One nut holds the removable probe of a gas flowmeter in its pipe branch. It is undone for cleaning and has to come off easily after years outdoors.

Datum: the branch's top face.
- Branch: stainless steel, M30 x 1.5, full thread from 1.1 to 9.5 mm below the datum. A step 32.4 mm across lies 12.5 mm below.
- Probe: a 28 mm collar rests on the datum and is 5 mm thick; you press on its top. Above it the stem is 23 mm across and runs up to a wide neck, 53 mm above the datum. The neck is welded on once the nut is in place. A key on the probe sits in a 4.2 mm slot through the branch's threaded wall, so the probe cannot turn.

Tightening is with 50 N·m, which gives 8 to 13 kN. The pipe shakes, and the nut must not work loose. It sees up to 180 °C, rain, and no process gas. We need 3,000 a year.

A spanner needs flats and everything else is round, so the nut is turned from 36 mm hexagon bar in 316 steel. Stainless on stainless tends to seize, so the thread is silvered.

- The nut reaches 11.5 mm below the datum and stops 1 mm short of the branch's step, so it always tightens on the collar.
- All 8.4 mm of the branch's thread are engaged, 5.6 turns.
- A 3 mm relief ends the thread under the inner shoulder. The wall there is 2.3 mm with a section of 236 mm²: 13,000/236 = 55 MPa.
- The hole is 23.4 mm, 0.2 mm a side round the stem, so the nut slides up freely.
- The hexagon is 14 mm high. Above it a round collar, 35 mm across, carries a radial M4 hole. A set screw there bears on the stem and keeps the nut from turning back.

The part in CadQuery (millimetres):

```python
"""Union nut. z = 0 is its lower face, 11.5 mm below the branch's top; z points up.

BRANCH_TOP, COLLAR_Z and NUT_Z count from the pipe's axis.
"""

import math

import cadquery as cq

BRANCH_TOP = 73
UNION_R = 15
RELIEF_W = 3
STEM_R = 11.5
COLLAR_Z = BRANCH_TOP
COLLAR_T = 5
NUT_Z, NUT_AF, HEX_H, NUT_H, NUT_COLLAR_R = 61.5, 36, 14, 24, 17.5
NUT_DEPTH, NUT_HOLE_R = COLLAR_Z + COLLAR_T - NUT_Z, STEM_R + 0.2
LOCK_Z = 20
SCREW_D = 4

NUT_OUTSIDE = [(NUT_COLLAR_R - 0.6, NUT_H), (NUT_COLLAR_R, NUT_H - 0.6), (NUT_COLLAR_R, HEX_H), (NUT_COLLAR_R + 3.5, HEX_H - 2),
               (NUT_COLLAR_R + 3.5, 2), (NUT_COLLAR_R, 0)]
NUT_INSIDE = [(UNION_R + 0.3, 0), (UNION_R, 0.3), (UNION_R, NUT_DEPTH - RELIEF_W), (UNION_R + 0.2, NUT_DEPTH - RELIEF_W),
              (UNION_R + 0.2, NUT_DEPTH), (NUT_HOLE_R, NUT_DEPTH), (NUT_HOLE_R, NUT_H - 0.5), (NUT_HOLE_R + 0.5, NUT_H)]

turned = cq.Workplane("XZ").polyline(NUT_OUTSIDE + NUT_INSIDE).close().revolve(360, (0, 0, 0), (0, 1, 0))
screw_hole = cq.Workplane("XZ").center(0, LOCK_Z).circle(SCREW_D / 2).extrude(NUT_AF / 2)

nut = (
    cq.Workplane("XY")
    .polygon(6, NUT_AF / math.cos(math.radians(30)))
    .extrude(NUT_H)
    .intersect(turned)
    .cut(screw_hole)
)

result = nut
```
